At each end of a servo motor's stator, something must keep 0.9 mm enamelled wire off the iron and guide it while twelve coils are wound, one per tooth. Measured from the shaft axis and the stack's end face, the teeth are 10 mm wide at every 30°, the bore is 70.5 mm, and the slots run from 36.8 to 51 mm radius with 3 mm mouths. A 0.3 mm liner keeps the wire off the iron inside each slot, and stands 3 mm out of the stack at both ends. Coils lie between 38 and 49.2 mm radius and build up 3.6 mm thick at the inside, 6.6 mm at the outside. The end sheets have three radial slots, 2.1 x 2.7 mm, at 51.5 mm radius on the teeth at 0°, 120° and 240°. A housing bore of 106 mm surrounds it and a turning part begins 14 mm from the stack. It sees 155 °C and impregnating resin; 24,000 a year.

Twelve wire guides on one ring at 155 °C call for a moulding, and PPS-GF40 stands the heat and the resin. It parts on the face that lies on the stack.

- A 3 mm base follows the slots' outline and insulates the tooth ends. Its 71.5 mm bore stays behind the stator's.
- Two low ribs on each tooth lift the wire 1 mm more, so the coil starts 4 mm above the iron and ends 7.6 mm up inside and 10.6 mm up outside.
- The inner horns are therefore 8.5 mm high and the outer wall 11 mm. Both stand just above the wire they hold, and within the 14 mm.
- The horns are 9.6 mm wide, narrower than the tooth, so they stay out of the needle's way.
- Three 2 mm pegs enter the radial slots. Shrinkage moves them along the slots, and the ring stays centred.

CAD program (build123d, mm):

```python
"""End insulator. Lies on the stack at z = 0: a rim, and on each tooth a crown and a horn that guide the wire."""

from math import cos, radians, sin, tan
from build123d import *

CORE_DRAFT = 1.5
TEETH, BORE_D, TOOTH_W, SLOT_MOUTH, SLOT_FROM, SLOT_TO = 12, 70.5, 10, 3, 36.8, 51
PEG_R, PEG_D, PEG_H = 51.5, 2, 2.5  # at a tooth's root, where the flux parts
INSULATOR_T, INSULATOR_R, INSULATOR_WALL, INSULATOR_H, HORN_W, HORN_H, CROWN_H = 3, 52.7, 1.2, 11, 9.6, 8.5, 1
COIL_FROM = 38
COIL_TO = 49.2


def polar(r, angle):
    return r * cos(radians(angle)), r * sin(radians(angle))


def rounded(corners, plane=Plane.XY):
    """A face through corners (x, y) or (x, y, radius)."""
    points, ends = [Vector(c[0], c[1]) for c in corners], []
    for k, (corner, here) in enumerate(zip(corners, points)):
        back, on = (points[k - 1] - here).normalized(), (points[(k + 1) % len(points)] - here).normalized()
        r = corner[2] if len(corner) > 2 else 0
        half = radians(back.get_angle(on) / 2)
        ends.append((here + back * (r / tan(half)), here + (back + on).normalized() * (r / sin(half) - r), here + on * (r / tan(half))) if r else (here,))
    with BuildSketch(plane) as face:
        with BuildLine():
            for this, following in zip(ends, ends[1:] + ends[:1]):
                if len(this) == 3:
                    ThreePointArc(*this)
                Line(this[-1], following[0])
        make_face()
    face = face.sketch.face()
    return face if face.normal_at().dot(plane.z_dir) > 0 else -face


def section(profile):
    """Half of a round piece's section, through corners (r, z), to revolve about z."""
    return rounded(profile, Plane.XZ)


def cone(d, start, end, draft=CORE_DRAFT, tip_r=0):
    """A boss or core pin that is d across at z = start and narrows toward z = end."""
    with BuildPart() as pin:
        revolve(section([(0, start), (d / 2, start), (d / 2 - abs(end - start) * tan(radians(draft)), end, tip_r), (0, end)]), Axis.Z)
    return pin.part


PEG_ANGLES = (0, 120, 240)
PEGS = [polar(PEG_R, a) for a in PEG_ANGLES]
TOOTH_ANGLE = 360 / TEETH
SLOT_ANGLES = [TOOTH_ANGLE * (k + 0.5) for k in range(TEETH)]


def slot_half(p, inset=0.0):
    """Half of a slot's width, p from the axis; the teeth have parallel flanks."""
    return p * tan(radians(TOOTH_ANGLE / 2)) - (TOOTH_W / 2 + inset) / cos(radians(TOOTH_ANGLE / 2))


SLOT = [(BORE_D / 2 - 2, SLOT_MOUTH / 2, 0.4), (SLOT_FROM, SLOT_MOUTH / 2), (SLOT_FROM, slot_half(SLOT_FROM), 0.25), (SLOT_TO, slot_half(SLOT_TO), 0.6)]
SLOT = [(p, -q, *r) for p, q, *r in SLOT] + SLOT[::-1]

lean = INSULATOR_H * tan(radians(0.6))
with BuildPart() as insulator:
    with BuildSketch():
        Circle(INSULATOR_R)
        Circle(BORE_D / 2 + 0.5, mode=Mode.SUBTRACT)
        with PolarLocations(0, TEETH, SLOT_ANGLES[0]):
            add(rounded(SLOT), mode=Mode.SUBTRACT)
    extrude(amount=INSULATOR_T)
    inner = INSULATOR_R - INSULATOR_WALL
    revolve(section([(inner, INSULATOR_T), (INSULATOR_R, INSULATOR_T), (INSULATOR_R - lean, INSULATOR_H), (inner + lean, INSULATOR_H)]), Axis.Z)
    with BuildSketch(Plane.XY.offset(INSULATOR_T)):
        with PolarLocations(COIL_FROM - 1, TEETH):
            RectangleRounded(1.6, HORN_W, 0.4)
    extrude(amount=HORN_H - INSULATOR_T, taper=1)
    with BuildSketch(Plane.XY.offset(INSULATOR_T)):
        with PolarLocations((COIL_FROM + COIL_TO) / 2 + 0.5, TEETH), Locations((0, TOOTH_W / 2 - 2.3), (0, 2.3 - TOOTH_W / 2)):
            RectangleRounded(COIL_TO - COIL_FROM - 1, 1.8, 0.5)
    extrude(amount=CROWN_H, taper=5)
    with Locations(PEGS):
        add(cone(PEG_D, 0, -PEG_H, 2))

result = insulator.part
```
